- Takes a servo motor's torque down to the large gear that turns a robot's waist: 80 N m at peak, about 3,600 rpm at full speed.
- Datum: the motor's flange face, shaft pointing down.
- Shaft: 35 mm, reaching 79 mm down; key 10 x 8 x 32 mm, starting at 12 mm; M8 thread in its end, 19 mm deep. The motor's fixed spigot stands 4 mm down round it.
- Mating gear: 131 spur teeth, module 3, pressure angle 20°, 240 mm between axes, lying 132 to 156 mm down.
- The housing has a seat for a 55 x 100 x 21 mm ball bearing, 84 to 115 mm down. Everything below must go in through that seat. The housing's floor lies 163 mm down.
- The motor's own bearings should see little side load.
- Runs in fluid grease. 400 a year.

Module 3 at 240 mm from 131 teeth leaves 29 teeth, 93 mm over the tips, which passes the 100 mm seat. They are 29 mm wide and overlap the 24 mm gear at both edges.

The teeth sit far below the motor and push sideways with 80/0.0435 = 1.8 kN, or 2 kN with the separating force. I therefore make pinion and shaft extension one piece, 153 mm long, with a 55 mm bearing seat 44 mm above the mesh. That bearing takes most of the side load.

At 16.5 m/s the flanks must be hard and accurate. The part is turned from 16MnCr5, hobbed and case-hardened; bore and bearing seat are ground in one chucking, and the flanks by a gear shop.

The keyway is closed at its lower end, so it is slotted into a run-out groove 43 mm across. An M8 screw from the toothed end draws the pinion onto the shaft through a 35 mm thick floor.

CAD program (build123d, mm):

```python
"""Waist pinion. z = 0 is its toothed end, 158 mm below the motor's flange face; z points up, toward the motor."""

import math
from collections import namedtuple
from build123d import *

LIGHT_FIT = 0.012  # k5, under the bearing's inner ring
LEAD = 0.8
CLEAR = {3: 3.4, 4: 4.5, 5: 5.5, 6: 6.6, 8: 9, 10: 11, 12: 13.5, 16: 17.5, 20: 22}
UP, DOWN, NEAR, FAR, REAR, FRONT = (Vector(v) for v in ((0, 0, 1), (0, 0, -1), (0, -1, 0), (0, 1, 0), (1, 0, 0), (-1, 0, 0)))
ON_FLOOR = (Align.CENTER, Align.CENTER, Align.MIN)
Turned = namedtuple("Turned", "start outside inside", defaults=[()])  # steps (diameter, z where it ends)


def polar(r, angle):
    return r * math.cos(math.radians(angle)), r * math.sin(math.radians(angle))


def facing(at, out):
    out = Vector(out)
    return Plane(Vector(at), x_dir=REAR if abs(out.X) < 1e-6 else UP.cross(out), z_dir=out)


Motor = namedtuple("Motor", "side corner flange length cap_d cap spigot pcd screw shaft reach key socket")
WAIST_MOTOR = Motor(180, 232, 20, 292, 96, 70, 114.3, 200, 12, 35, 79, (10, 8, 32), 40)
GEAR_GAP = 5
MODULE = 3
PINION_TEETH = 29
BACKLASH = 0.12
WAIST_MOTOR_Z = 452
GEAR_Z = 296
PINION_BEARING = (55, 100, 21)
PINION_FACE, PINION_L = 29, WAIST_MOTOR_Z - GEAR_GAP - GEAR_Z + 2
PINION_FLOOR = PINION_L + GEAR_GAP - WAIST_MOTOR.reach
PINION_BEARING_Z = 48
PINION = Turned(0, [(MODULE * (PINION_TEETH + 2), PINION_FACE), (64, PINION_BEARING_Z), (PINION_BEARING[0] + LIGHT_FIT, PINION_BEARING_Z + PINION_BEARING[2]), (54, PINION_L)],
                [(15, PINION_FLOOR - 35), (CLEAR[8], PINION_FLOOR), (WAIST_MOTOR.shaft, PINION_L)])
KEYWAY_L, KEYWAY_TOP = 45, 20.8  # DIN 6885 for a 35 shaft
KEYWAY_RELIEF = (43, PINION_L - KEYWAY_L - 6, PINION_L - KEYWAY_L)  # the slotting tool runs out in this groove: diameter, from, to


def step_points(start, steps, inside=False):
    """(radius, z) along turned steps, with a lead-in on outer corners above 21 mm diameter where the diameter steps by more than 3 mm."""
    points, sign, beyond = [], -1 if inside else 1, math.inf if inside else 0
    for k, (d, end) in enumerate(steps):
        before, after = steps[k - 1][0] if k else beyond, steps[k + 1][0] if k + 1 < len(steps) else beyond
        r, edge = d / 2, d / 2 - sign * LEAD
        points += [(edge, start), (r, start + LEAD)] if d > 21 and sign * (d - before) > 3 else [(r, start)]
        points += [(r, end - LEAD), (edge, end)] if d > 21 and sign * (d - after) > 3 else [(r, end)]
        start = end
    return points


def half_section(points):
    return Face(Wire.make_polygon([(r, 0, z) for r, z in points]))


def turn(piece):
    """Revolves the steps of a turned piece in the part being built."""
    end = piece.outside[-1][1]
    revolve(half_section([(0, piece.start), *step_points(piece.start, piece.outside), (0, end)]), Axis.Z)
    bore(piece.start, piece.inside)


def bore(start, steps):
    run = []
    for point in [*step_points(start, steps, True), (0, 0)]:
        if point[0] > 0:
            run.append(point)
        elif run:
            revolve(half_section([(0, run[0][1]), *run, (0, run[-1][1])]), Axis.Z, mode=Mode.SUBTRACT)
            run = []


def rod(at, out, d, length):
    return Solid.make_cylinder(d / 2, length, facing(at, out))


def gear_outline(teeth):
    """Involute teeth of 20 degrees, the first on +x."""
    pitch_r, pressure = MODULE * teeth / 2, math.radians(20)
    base_r, root_r, tip_r = pitch_r * math.cos(pressure), pitch_r - 1.25 * MODULE, pitch_r + MODULE
    involute = lambda a: math.tan(a) - a
    half = lambda r: math.degrees((math.pi * MODULE / 2 - BACKLASH) / (2 * pitch_r) + involute(pressure) - involute(math.acos(min(base_r / r, 1))))
    radii = [root_r, *(pitch_r + MODULE * f for f in (-0.8, -0.35, 0.1, 0.55)), tip_r]
    flanks = [(r, -half(r)) for r in radii] + [(r, half(r)) for r in radii[::-1]]
    return Face(Wire.make_polygon([polar(r, 360 * k / teeth + a) for k in range(teeth) for r, a in flanks]))


with BuildPart() as pinion:
    turn(PINION)
    extrude(Face(Wire.make_circle(MODULE * PINION_TEETH)) - gear_outline(PINION_TEETH), PINION_FACE, mode=Mode.SUBTRACT)
    with Locations((KEYWAY_TOP / 2, 0, PINION_L - KEYWAY_L)):
        Box(KEYWAY_TOP, WAIST_MOTOR.key[0], KEYWAY_L, align=ON_FLOOR, mode=Mode.SUBTRACT)
    d, start, end = KEYWAY_RELIEF
    add(rod((0, 0, start), UP, d, end - start), mode=Mode.SUBTRACT)

result = pinion.part
```
